Please design the shaft that turns the crank of a drone's retracting leg; there are 600 a year.

Take the middle plane between the two leg frames as zero, forward positive. Bronze bushes of 6 mm bore sit at 15 to 20 mm on both sides. The crank, 12 mm wide, is centred on zero. A gear with its hub occupies 20.2 to 38.5 mm. Both have a 6 mm bore. Crank and gear each have a 2 mm cross hole, at 0 and 26.35 mm, both square to the crank's arm. The shaft is pushed in from behind, after frames and crank are in place.

Behind the rear frame, a tension spring in the plane at -27 mm must pull on the shaft 6 mm off its axis, opposite the crank's arm, with 17 N. It hooks on a bought 3 mm pin.

When the aircraft lands, the link pushes the crank with 443 N along its arm. The servo gives up to 1.6 N m. Expect damp and dust.

The landing push sets the diameter. 443 N in the middle of the two bushes bends the shaft with about 3.2 N m, or some 155 MPa at 5.96 mm. The cross hole there lies square to the push, on the neutral axis, so it costs little strength. Torsion from the servo adds about 54 MPa at a cross hole. Stainless 420 takes this without plating and runs well in bronze.

It is turned in one piece with a head 17 mm across and 3 thick at the rear. The head stops the shaft 0.1 mm from the rear bush, and the gear keeps it from sliding back out. It also gives the spring its lever: a 3 mm hole 6 mm off the axis takes the hook pin, with 1 mm of metal outside it.

The front end is flush with the gear and chamfered, so that it finds bushes and crank as it goes in. Two 2 mm cross holes match crank and gear.

The model, in build123d:

```python
"""Crank shaft."""

from build123d import *

GEAR_W = 6
CRANK_SHAFT_D = 6
SHAFT_PLAY = 0.04
CRANK_SHAFT_HEAD = (17, 3)
CROSS_PIN = (2, 12)
LOCK_ARM = 6
HOOK_PIN_D = 3
FRAME_IN = 15
FRAME_T = 5
SERVO_FLANGE = (54, 2.5, 27)
SERVO_NOSE = 10
FRAME_OUT = FRAME_IN + FRAME_T
SERVO_Y = -FRAME_OUT - SERVO_FLANGE[1]  # front face of the servo's flange, which lies on the front frame; names in _Y count backward from the middle plane
GEAR_Y = SERVO_Y - SERVO_NOSE
GEAR_HUB_L = -GEAR_Y - FRAME_OUT - 0.2
GEAR_PIN_Y = GEAR_Y + GEAR_HUB_L / 2


def outline(points, radius=0):
    with BuildSketch() as s:
        Polygon(*points, align=None)
        if radius:
            fillet(s.vertices(), radius)
    face = s.sketch.face()
    return face if face.normal_at().Z > 0 else -face


def turned(profile):
    """A solid of revolution about z from (radius, z) corners."""
    with BuildPart() as p:
        with BuildSketch(Plane.XZ):
            add(outline(profile))
        revolve(axis=Axis.Z)
    return p.part


def facing(origin, direction, x_dir=None):
    """A place whose z axis points along direction."""
    return Location(Plane(origin, x_dir, direction) if x_dir else Plane(origin, z_dir=direction))


def cross_hole(origin, direction, d, length=120):
    with Locations(facing(origin, direction)):
        Cylinder(d / 2, length, mode=Mode.SUBTRACT)


CRANK_SHAFT_ENDS = (-FRAME_OUT - 0.1, -GEAR_Y + GEAR_W)

(back, front), r, (head_d, head_t) = CRANK_SHAFT_ENDS, (CRANK_SHAFT_D - SHAFT_PLAY) / 2, CRANK_SHAFT_HEAD
with BuildPart() as p:
    add(turned([(0, back - head_t), (head_d / 2, back - head_t), (head_d / 2, back), (r, back), (r, front - 0.5), (r - 0.5, front), (0, front)]))
    for z in (0, -GEAR_PIN_Y):
        cross_hole((0, 0, z), (0, 1, 0), CROSS_PIN[0])
    with Locations((-LOCK_ARM, 0)):
        Hole(HOOK_PIN_D / 2)

result = p.part
```
